Above the exit of a machine guard, the mesh needs upright members between two horizontal tubes, each 20 mm square. Datum is the top of the upper tube. That tube spans 0 to 20 mm down and the lower one 266 to 286 mm down; their rear faces are in one plane, and the uprights go against them.

Twenty-three horizontal wires, 2 mm thick, cross behind, with their front edges 3 mm behind that plane. A 3 mm roof sheet rests on the upper ends, and its underside is 4 mm below the datum. Three uprights stand 58.5 mm apart. Each may take 15 N of a hand's push at mid-height. Dry indoor use; 36 a year.

Three millimetres between the tubes' rear face and the crossing wires sets the thickness: a 3 mm round wire touches both and can be resistance-welded to each without packing.

The top end stops 4 mm below the datum to carry the roof. From there I make it 278 mm long, so it laps each tube by 16 mm, enough for a sound weld while staying clear of the lower tube's edge.

Between the tubes 246 mm is free. With welded ends, 15 N in the middle gives 15 x 246 / 8 = 461 N·mm, or about 174 MPa in a 3 mm wire, below the yield of S235. Plain mild steel wire cut to length is all it takes, with a zinc finish against rust.

CAD program (CadQuery, mm):

```python
"""Short wire. z runs up from its lower end, which lies 282 mm below the top of the upper tube."""

import cadquery as cq

GUARD_TOP = 1357
PORTAL_Z = (893, 1091)
UPRIGHT_D = 3
SHORT_WIRE_L = GUARD_TOP - PORTAL_Z[1] + 12

result = cq.Workplane("XY").circle(UPRIGHT_D / 2).extrude(SHORT_WIRE_L)
```
